A robot's head shows two lit eyes, mirror images of each other, and each needs a dark blue surround that reads from across a ward and holds a lens in place. Datum for the left eye is the lens's centre, with y toward the crown: the lens is a parallelogram 71.4 mm wide, 45.4 mm high and 2 mm thick, whose sides lean 25 degrees, the top toward -x. It is bonded with silicone to the head's flat hexagonal facet, over a smaller opening. The facet's centre is at (-16, -44), one of its sides runs across the top, and it is flat to 96 mm from its centre toward each side. The head is wiped daily; 24 surrounds a year.

This is a flat, coloured, visible piece, so I cut it by laser from blue acrylic. The colour goes right through and the cut edge needs no polishing. But the laser leaves that edge stressed, and the alcohol in many ward wipes would craze it. So each frame is annealed before it is glued on: 2 hours at 80 °C, then slow cooling in the oven.

The outline repeats the lens's slant, 108 mm wide and 88 mm high, with a window of 72 x 46 mm. The lens drops in with 0.3 mm of play all round, and the frame keeps it from sliding; its silicone keeps it from lifting out. The border is 21 mm above and below and about 16 mm at the sides, broad enough to be seen from a distance. Measured toward the facet's sides, the outermost corner lies 95 mm from its centre, so the whole back lies on flat ground and can be glued.

At 4 mm the frame stands 2 mm above the lens and takes the knocks for it. Corners are rounded by 1 mm. Both faces are alike, so the same piece turned over serves the right eye, and one drawing covers all 24.

The part in FreeCAD (millimetres):

```python
"""Eye frame."""

import math

import FreeCAD as App
import Part
from FreeCAD import Vector

EYE_SLANT = 25
EYE_W = 108
EYE_H = 88
EYE_T = 4
EYE_WINDOW_W = 72
EYE_WINDOW_H = 46
UP = Vector(0, 0, 1)


def tan(degrees):
    return math.tan(math.radians(degrees))


def plate(points, t, r):
    """A flat plate on the XY plane, its upright edges rounded."""
    corners = [Vector(x, y, 0) for x, y in points]
    face = Part.Face(Part.makePolygon(corners + corners[:1]))
    solid = face.extrude(UP * t)
    upright = [e for e in solid.Edges if e.BoundBox.ZLength > t / 2]
    return solid.makeFillet(r, upright)


def slanted(w, h, hand):
    """An eye's outline; its top leans toward the middle of the face."""
    lean = -hand * h / 2 * tan(EYE_SLANT)
    return [(-w / 2 - lean, -h / 2), (w / 2 - lean, -h / 2), (w / 2 + lean, h / 2), (-w / 2 + lean, h / 2)]


def make_eye_frame():
    """The left eye's; the right one is the same piece turned over."""
    frame = plate(slanted(EYE_W, EYE_H, 1), EYE_T, 1)
    window = plate(slanted(EYE_WINDOW_W, EYE_WINDOW_H, 1), EYE_T, 1)
    return frame.cut(window)


result = make_eye_frame()
Part.show(result)
```
